Left and right lifting arms of a desk riser are joined by this crossbar, which keeps them parallel and makes both sides rise together. It fits between the arms' inner faces, 457.5 mm apart, and is held at each end by two M6 x 16 screws that pass through 5 mm of arm, 29 mm apart along the arm's centreline. It must stay within the arm's 25 mm width. If one hand lifts about 35 N harder than the other, the bar sees a twist of 5 N m. Each riser has two, so 40,000 are needed a year, for indoor use in plain sight; the shop has no welders.

Twist and end fastening decide the section. An extrusion in aluminium 6063-T6 can have a closed cell for the one and screw ports for the other, with no brackets or welds.

The section is 40 x 12 mm. Its middle is a closed cell with 1.8 mm walls. The cell's mean line encloses 219 mm², so 5 N m gives 5,000 / (2 x 219 x 1.8) = 6 MPa.

The two ports are 29 mm apart and 5 mm in diameter, the core size for M6. They are open to the bar's edges through 2.5 mm slits, so only the middle void needs a core in the extrusion die. After sawing, each port is tapped 16 mm deep; the screw uses 11 mm of that.

Corners are rounded to 1.5 mm for the hand and for the powder coat.

The model, in CadQuery:

```python
"""Arm bar."""

import cadquery as cq

ARM_T = 5
JOG = 7
BUSH_WALL = 1
END_PLAY = 0.25
FOOT_T = 3
BAR_W, BAR_T, BAR_R, PORT_PITCH, PORT_SLIT = 40, 12, 1.5, 29, 2.5
BAR_WALL, BAR_VOID, PORT_D, TAP_D, TAP_DEPTH = 1.8, 19, 5, 6, 16
FOOT_X = 245
ARM_X = FOOT_X - FOOT_T - END_PLAY - BUSH_WALL
ARM_MID_X = ARM_X - JOG
ARM_BAR_L = 2 * (ARM_MID_X - ARM_T)

length = ARM_BAR_L

void = cq.Workplane("XY").box(length, BAR_VOID, BAR_T - 2 * BAR_WALL).edges("|X").fillet(1.5)
ports = (
    cq.Workplane("YZ")
    .rarray(PORT_PITCH, 1, 2, 1)
    .circle(PORT_D / 2)
    .extrude(length / 2, both=True)
)
slits = (
    cq.Workplane("YZ")
    .rarray(BAR_W, 1, 2, 1)
    .rect(BAR_W - PORT_PITCH, PORT_SLIT)
    .extrude(length / 2, both=True)
)

bar = (
    cq.Workplane("XY")
    .box(length, BAR_W, BAR_T)
    .edges("|X")
    .fillet(BAR_R)
    .cut(void)
    .cut(ports)
    .cut(slits)
    .edges("|X")
    .filter(lambda edge: abs(abs(edge.Center().z) - PORT_SLIT / 2) < 0.01)
    .fillet(0.4)
)

for end, x in ((">X", length / 2), ("<X", -length / 2)):
    bar = (
        bar.faces(end)
        .workplane(origin=(x, 0, 0))
        .rarray(PORT_PITCH, 1, 2, 1)
        .hole(TAP_D, TAP_DEPTH)
    )

result = bar
```
